- Floor of a 2.6 kg indoor robot with a 200 × 140 mm body and R20 corners. Five a year.
- Datum: body centre on the floor's top face, x to the rear.
- The walls above have M3 threads at x −76, 21 and 75, y ±60. The front wall has 5.3 mm peg holes, 4 deep, at x 13, y ±60; the one at y 60 is 1 mm longer in y. The rear wall has two legs, 22 × 12 mm, that pass down at x 86, y ±40.
- Two motor blocks, 43.6 mm wide, slide in from the sides. Their M3 threads come at x 31 and 65, y ±47 and ±61. Their inner faces must stop square at y ±42.
- Each wheel pushes up with 13 N at y ±87, and can skid sideways with 9 N at the ground, 36 mm below the datum.
- A battery, 56 × 69 × 20 mm, enters from below at x −20, y 0, and rests level with the top face. Its hatch below and its clamp, 26.6 mm above the top face, both screw on at y ±42.
- Prints shrink slightly over long distances.

Everything meets at this plate, so it mostly has to put things in the right place. I print it in PETG, flat on its underside with the battery bay upward.

It is 4 mm thick. A wheel's 13 N acts 40 mm outside the inner block screws, and its 9 N acts 34 mm below the plate's middle. Over the 37 mm that the screw holes leave of the block's width, that gives about 8 MPa.

The bay is 57 × 70 mm, framed by 3 mm walls that rise 12 mm. Its lower edge is chamfered to lead the pack in. Two 10 mm posts take clamp inserts at the top and hatch inserts at the bottom.

A fence, 5 mm wide and 3 mm high, stops each motor block and sets its wheel square. Two pegs locate the front wall. The rear wall is located by its own legs, and one leg slot is 1 mm wider, so that only the other sets it sideways. The walls' screw holes far from the first peg are 0.5 mm longer toward it, for shrinkage.

The model, in FreeCAD:

```python
"""Base plate. Here z = 0 is its underside; the brief's datum, the top face, is at z = 4."""

import FreeCAD as App
import Part
from FreeCAD import Vector

M3_HOLE = 3.5
INSERT_OVER = 1  # a heat-set insert's hole is this much over its thread
INSERT_HOLE_DEPTH = 7.5
LEAD_IN = 0.5
PILOT_PLAY = 0.15
PEG_D, PEG_L, PEG_FLOAT = 5, 3, 1  # pegs locate the prints in pairs; the second hole is longer by the float
FAR_SCREW, SCREW_FLOAT = 80, 0.5  # so far from the first peg, a screw's hole is longer by the float
AXLE_X = 48
BODY_L, BODY_W, BODY_R = 200, 140, 20
PLATE_T = 4
WALL_T = 3
REAR_X = BODY_L / 2
SIDE_Y = BODY_W / 2
RIM_Y = 60
GEARBOX_L = 24
BLOCK_W = 44
BLOCK_FACE_T = 4
BLOCK_SCREW_X, BLOCK_SCREW_IN = 17, (5, 19)
MOTOR_Y = SIDE_Y - BLOCK_FACE_T
FENCE_W, FENCE_H = 5, 3
PILLAR_W = 10
PILLAR_XS = (-76, AXLE_X - (BLOCK_W + PILLAR_W) / 2, AXLE_X + (BLOCK_W + PILLAR_W) / 2)
PILLARS = [(x, y) for x in PILLAR_XS for y in (-RIM_Y, RIM_Y)]
STACK_PEGS = [(PILLAR_XS[1] - 8, y) for y in (-RIM_Y, RIM_Y)]  # the front wall's peg holes share these axes
SKID_Y = 40
SKID_L = 22
SKID_T = 12
SKID_X = REAR_X - WALL_T - SKID_L / 2
BATTERY_X = -20
BATTERY = (56, 69, 20)
BAY = (BATTERY[0] + 1, BATTERY[1] + 1)
BAY_H = 12
CLAMP_Y = 42
PAD_SIZE = (14, 60, 6.6)


def box(x, y, z, length, width, height):
    """A box that stands on z, centred on x and y."""
    return Part.makeBox(length, width, height, Vector(x - length / 2, y - width / 2, z))


def cylinders(points, z, d, height):
    """Upright cylinders that stand on z, for bosses and holes alike."""
    return [Part.makeCylinder(d / 2, height, Vector(x, y, z)) for x, y in points]


def insert_holes(points, z, thread=3, depth=INSERT_HOLE_DEPTH):
    return cylinders(points, z, thread + INSERT_OVER, depth)


def pegs(points, z, length=PEG_L):
    shanks = cylinders(points, z, PEG_D, length - LEAD_IN)
    tips = [Part.makeCone(PEG_D / 2, PEG_D / 2 - LEAD_IN, LEAD_IN, Vector(x, y, z + length - LEAD_IN)) for x, y in points]
    return shanks + tips


def long_hole(place, toward, d, spare, depth):
    way = (toward - place).normalize()
    along = way * (spare / 2)
    tip = way * (d / 2)
    across = Vector(-way.y, way.x, 0) * (d / 2)
    a, b = place - along, place + along
    slot = Part.Wire([
        Part.LineSegment(a - across, b - across).toShape(),
        Part.Arc(b - across, b + tip, b + across).toShape(),
        Part.LineSegment(b + across, a + across).toShape(),
        Part.Arc(a + across, a - tip, a - across).toShape(),
    ])
    return Part.Face(slot).extrude(Vector(0, 0, depth))


def pegged_screw_holes(points, peg_points, thickness):
    """M3 holes through a plate that pegs locate: the far ones point at the first peg, and so take up the prints' shrinkage."""
    peg = Vector(*peg_points[0], 0)
    holes = []
    for x, y in points:
        place = Vector(x, y, 0)
        if (place - peg).Length > FAR_SCREW:
            holes.append(long_hole(place, peg, M3_HOLE, SCREW_FLOAT, thickness))
        else:
            holes += cylinders([(x, y)], 0, M3_HOLE, thickness)
    return holes


BLOCK_SCREWS = [(AXLE_X + x, side * (MOTOR_Y - inward)) for side in (-1, 1) for x in (-BLOCK_SCREW_X, BLOCK_SCREW_X) for inward in BLOCK_SCREW_IN]
CLAMP_SCREWS = [(BATTERY_X, y) for y in (-CLAMP_Y, CLAMP_Y)]
CLAMP_RISE = BATTERY[2] + PAD_SIZE[2]

base = box(0, 0, 0, BODY_L, BODY_W, PLATE_T)
base = base.makeFillet(BODY_R, [e for e in base.Edges if abs(e.CenterOfMass.z - PLATE_T / 2) < 0.01])

# battery bay, open to the underside
base = base.fuse(box(BATTERY_X, 0, 0, BAY[0] + 2 * WALL_T, BAY[1] + 2 * WALL_T, PLATE_T + BAY_H))
base = base.cut(box(BATTERY_X, 0, 0, BAY[0], BAY[1], PLATE_T + BAY_H)).removeSplitter()
bay_rim = [
    e for e in base.Edges
    if abs(e.CenterOfMass.z) < 0.01
    and abs(e.CenterOfMass.x - BATTERY_X) < BAY[0] / 2 + 0.01
    and abs(e.CenterOfMass.y) < BAY[1] / 2 + 0.01
]
base = base.makeChamfer(2 * LEAD_IN, bay_rim)

# the rear wall's legs, its skids, pass through and so locate it
holes = [
    box(SKID_X, y, 0, SKID_L + 2 * PILOT_PLAY, SKID_T + 2 * PILOT_PLAY + spare, PLATE_T)
    for y, spare in ((-SKID_Y, 0), (SKID_Y, PEG_FLOAT))
]

# each motor block is pushed home to a fence, which sets its wheel square
added = [
    box(AXLE_X, side * (MOTOR_Y - GEARBOX_L - FENCE_W / 2), PLATE_T, BLOCK_W, FENCE_W, FENCE_H)
    for side in (-1, 1)
]
added += pegs(STACK_PEGS, PLATE_T)
added += cylinders(CLAMP_SCREWS, PLATE_T, PILLAR_W, CLAMP_RISE)

holes += insert_holes(CLAMP_SCREWS, PLATE_T + CLAMP_RISE - INSERT_HOLE_DEPTH)
holes += insert_holes(CLAMP_SCREWS, 0)
holes += cylinders(BLOCK_SCREWS, 0, M3_HOLE, PLATE_T)
holes += pegged_screw_holes(PILLARS, STACK_PEGS, PLATE_T)

base = base.multiFuse(added).removeSplitter()
result = base.cut(holes).removeSplitter()
Part.show(result)
```
